This plate closes the top of a six-rotor frame and clamps its folding arms from above. Positions are x, y in mm from the centre line, head toward +y.

It must provide for:
- M2.5 pivot screws at (±37.5, 51), (±40, −4), (±30.5, −42), and clamp screws at (±37.5, 32.5), (±39, 14.5), (±34.5, −23.9), (±23.5, −80). All enter threads in parts below;
- five posts on top, held by M2.5 screws from below: (±20.5, 62), (±31.5, 26), (0, −86);
- a driver to leg screws at (±27.5, 18.5) and (±27, −69);
- M3 flight-controller screws on a 30.5 square about (0, −10);
- an upright camera plate, 53 wide between y = 52 and 55.5, with a 32 wide board behind it.

Each arm's root brings up to 424 N·mm of bending, which the faces of the two decks must hold. It should be light, cheap and dry-use only. Yearly need: 1,500.

The plate is flat and full of openings, so it is routed from 1.5 mm phenolic laminate, which needs no tooling and costs little.

Screws that must find a thread in the parts below get 2.9 mm holes; the post screws get 2.7 mm. Holes of 3.5 mm pass a driver to the front leg screws, and a slot of the same width ends over each rear one.

The flight controller's screws run in two slots 3.2 mm wide and 51 mm long, which also take out mass. The camera opening is 54 mm wide at the plate and 34 mm behind it, so the board can stand through the deck.

A braced middle window and three windows over the tail lighten the centre. The material stays along the sides, where the arms press and the screws clamp.

CAD program (build123d, mm):

```python
"""Upper deck."""

import math
from build123d import *

SHEET_T = 1.5  # thickness of this plate
SCREW_FREE = 2.7
SCREW_WIDE = 2.9  # where a screw must find a thread in another plate
M3_FREE = 3.2
DRIVER_HOLE = 3.5  # passes a driver to the screws of the legs, whose heads lie between the decks
ROUND = "round"
LOCK_R = 18.5  # pivot to lock screw
TIP_R = 0.8  # points of the arms' windows; not used in this plate


def polar(r, angle, about=(0, 0)):
    return about[0] + r * math.cos(math.radians(angle)), about[1] + r * math.sin(math.radians(angle))


END_ARM = dict(
    length=93,
    lock=142.5,  # angle of the lock screw when the arm is open
    fold=30,  # turn of the lock screw along its slot
    slots=135,  # angle of the long motor slots
    hollow_edge=[(31, 9.5, 38), (72, -3.7, 120)],
    back_edge=[(75, 12.5, 110), (26.5, 27.5, 14)],
    pocket_from=60,  # the arm is solid up to here
    root_window=[(-5.5, -0.5, 1.5), (-3, 5.5, 1.5), (-9.5, 11.3, 1.5), (-14, 7, 10), (-15, 1.5, 1.5)],  # between the decks
    windows=[
        [(61.5, 12.6, TIP_R, ROUND), (64.7, 5.7, 1.5), (78.3, 1.6, TIP_R, ROUND), (69.5, 10, 35)],
        [(41.2, 18.2, TIP_R, ROUND), (43.7, 11.9, 1.5), (56.8, 8.9, TIP_R, ROUND), (49.3, 16.2, 30)],
        [(22.5, 12.8, TIP_R, ROUND), (30, 14.3, 20), (37, 14.8, TIP_R, ROUND), (31, 24, 4.5)],
        [(-0.5, 15.8, TIP_R, ROUND), (10, 7.5, 2.5), (17.5, 20.2, TIP_R, ROUND)],
    ],
)
MID_ARM = dict(
    length=106,
    lock=94,
    fold=55,
    slots=16,
    hollow_edge=[(36, 9.8, 40), (84, -2.7, 120)],
    back_edge=[(88, 12, 110), (27, 28.3, 45), (3, 26, 6)],
    pocket_from=73,
    root_window=[(-5.5, 2, 1.5), (-2.5, 5.3, 2), (3, 5.3, 1.5), (3, 14.7, 1.5), (-7.5, 14.7, 12), (-13, 7.5, 1.5)],
    windows=[
        [(74.4, 9.6, TIP_R, ROUND), (77, 3.7, 1.5), (91.5, -0.2, TIP_R, ROUND), (83, 7.3, 35)],
        [(53.4, 15.3, TIP_R, ROUND), (55.8, 9.2, 1.5), (70.3, 6, TIP_R, ROUND), (64, 13.3, 25)],
        [(38, 13.3, TIP_R, ROUND), (49.2, 11.8, TIP_R, ROUND), (47.5, 18.2, 4), (38.3, 20.5, 2)],
    ],
)
HEAD_PIVOT, HEAD_ANGLE = (-37.5, 51), 127.5
MID_PIVOT, MID_ANGLE = (-40, -4), 181
TAIL_PIVOT, TAIL_ANGLE = (-30.5, -42), 245
HEAD_POSTS = [(-20.5, 62), (-31.5, 26)]
TAIL_POST = (0, -86)
TAIL_SCREW = (-23.5, -80)
HEAD_LEG, TAIL_LEG = (-27.5, 18.5), (-27, -69)
UPPER_NOSE = [(-8, 62.5, 4), (-13, 59, 5), (-19, 66.5, 4), (-25.5, 64, 5)]
DECK_SIDE = [(-35, 67.5, 12), (-38.6, 77.8, 0.9, ROUND), (-41.7, 71.5, 14), (-38.5, 61, 9), (-44, 52, 12), (-43, 33, 8), (-39, 25.5, 2),
             (-44, 19, 8), (-47, -10, 22), (-39.6, -22.5, 18), (-34.8, -42, 60), (-33.8, -72, 36)]
UPPER_TAIL = [(-25.5, -85, 16), (-11, -92, 40)]
UPPER_TIP = (0, -94.5, 15)
FC_PITCH = 30.5  # flight controller: M3 on a 30.5 square
UPPER_SLOTS = [(-FC_PITCH / 2, -2.5, 51, M3_FREE, 90), (-16, -53, 31, 3, 90), (-21, -13, 24, 2.5, 90), (-26, -11.5, 17, 3, 90),
               (TAIL_LEG[0], -59.5, 23, DRIVER_HOLE, 90),  # ends over the tail leg's screw
               (-22.5, 43, 8, 4, 90), (-22.5, 31, 7, 3.5, 90), (-15, 33.5, 8, 3, 90)]
CROSS_SLOT = (0, -32, 23, 2.5, 0)
TAIL_SLOT = [(-18, -73.5, 2, ROUND), (-16.8, -86, 17), (-6.5, -88.7, 2.2, ROUND), (-14, -82.5, 13)]
RINGS = [(-36.5, 13.5, 8, 6.2), (-53.5, 13.5, 8, 6), (-70, 12.2, 8, 4)]
RING_EAR = 6
BRACE_FRONT = [(-12, 23, 2), (-12, 3, 2)]
BRACE_FORK = (0, -8.5, 1.5)
BRACE_SIDE = [(-12, -1, 1.2), (-12, -27.5, 1.5), (-5.5, -27.5, 1.5), (-1.5, -12.5, 3)]
CAMERA_OPENING = [(-27, 55.8, 1), (-27, 51.3, 1), (-17, 51.3, 1), (-17, 39.5, 1), (-10.5, 39.5, 2), (-10.5, 27.5, 3)]


def both_sides(points):
    """Places on the left, and their twins on the right."""
    return [(side * p[0], *p[1:]) for p in points for side in (1, -1)]


def mirrored(nodes):
    return [(-x, *rest) for x, *rest in reversed(nodes)]


def outline(nodes):
    """A face of straight lines and tangent arcs through a list of corners and circles."""
    centres = [Vector(*n[:2]) for n in nodes]
    radii = [n[2] if ROUND in n else 0 for n in nodes]
    runs = []  # the straight from each node to the next: start, end, direction
    for a, b, ra, rb in zip(centres, centres[1:] + centres[:1], radii, radii[1:] + radii[:1]):
        lean = math.asin(max(-1, min(1, round((ra - rb) / (b - a).length, 12))))
        way = (b - a).normalized().rotate(Axis.Z, math.degrees(lean))
        out = Vector(way.Y, -way.X)
        runs.append((a + out * ra, b + out * rb, way))
    bends = []  # the arc at each node: start, end, direction at the start
    for node, (_, arrive, way_in), (leave, _, way_out) in zip(nodes, runs[-1:] + runs, runs):
        back = 0 if ROUND in node else node[2] * math.tan(math.radians(way_in.get_angle(way_out)) / 2)
        bends.append((arrive - way_in * back, leave + way_out * back, way_in))
    edges = []
    for node, (start, end, way), (onward, _, way_on) in zip(nodes, bends, bends[1:] + bends[:1]):
        if (onward - end).dot(way_on) < -1e-5:
            raise ValueError(f"the radii after {node} overlap")
        if (end - start).length > 1e-5:
            edges.append(Edge.make_tangent_arc(start, way, end))
        if (onward - end).length > 1e-5:
            edges.append(Edge.make_line(end, onward))
    return Face(Wire(edges))


def slot(x, y, length, width, angle):
    ends = [polar(way * (length - width) / 2, angle, (x, y)) for way in (1, -1)]
    return outline([(*end, width / 2, ROUND) for end in ends])


PIVOTS = both_sides([HEAD_PIVOT, MID_PIVOT, TAIL_PIVOT])
LOCKS = both_sides([polar(LOCK_R, HEAD_ANGLE + END_ARM["lock"], HEAD_PIVOT), polar(LOCK_R, MID_ANGLE - MID_ARM["lock"], MID_PIVOT),
                    polar(LOCK_R, TAIL_ANGLE - END_ARM["lock"], TAIL_PIVOT)])
TAIL_SCREWS = both_sides([TAIL_SCREW])
NUTS = LOCKS + TAIL_SCREWS
POSTS = both_sides(HEAD_POSTS) + [TAIL_POST]


def make_plate(edge, openings, holes, thickness):
    """holes: the places of each diameter."""
    with BuildPart() as plate:
        extrude(edge, thickness, dir=(0, 0, 1))
        for opening in openings:
            extrude(opening, thickness, dir=(0, 0, 1), mode=Mode.SUBTRACT)
        for diameter, places in holes.items():
            with Locations(*places):
                Hole(diameter / 2)
    return plate.part


def ring_window(front, length, wide, narrow):
    left = [(-wide, front - 1, 1.2), (-wide, front - RING_EAR, 1.2), (-wide + 1.7, front - RING_EAR - 1.5, 1), (-narrow, front - length, 2)]
    return outline([(0, front, 25), *left, *mirrored(left)])


def upper_deck_shape():
    left = UPPER_NOSE + DECK_SIDE + UPPER_TAIL
    openings = [*(slot(*s) for s in (*both_sides(UPPER_SLOTS), CROSS_SLOT)), *(ring_window(*ring) for ring in RINGS),
                outline([*BRACE_FRONT, BRACE_FORK, *mirrored(BRACE_FRONT)]), outline(CAMERA_OPENING + mirrored(CAMERA_OPENING)),
                *(outline(nodes) for half in (BRACE_SIDE, TAIL_SLOT) for nodes in (half, mirrored(half)))]
    return outline([*left, UPPER_TIP, *mirrored(left)]), openings, {SCREW_FREE: POSTS, SCREW_WIDE: PIVOTS + NUTS, DRIVER_HOLE: both_sides([HEAD_LEG])}


result = make_plate(*upper_deck_shape(), SHEET_T)
```
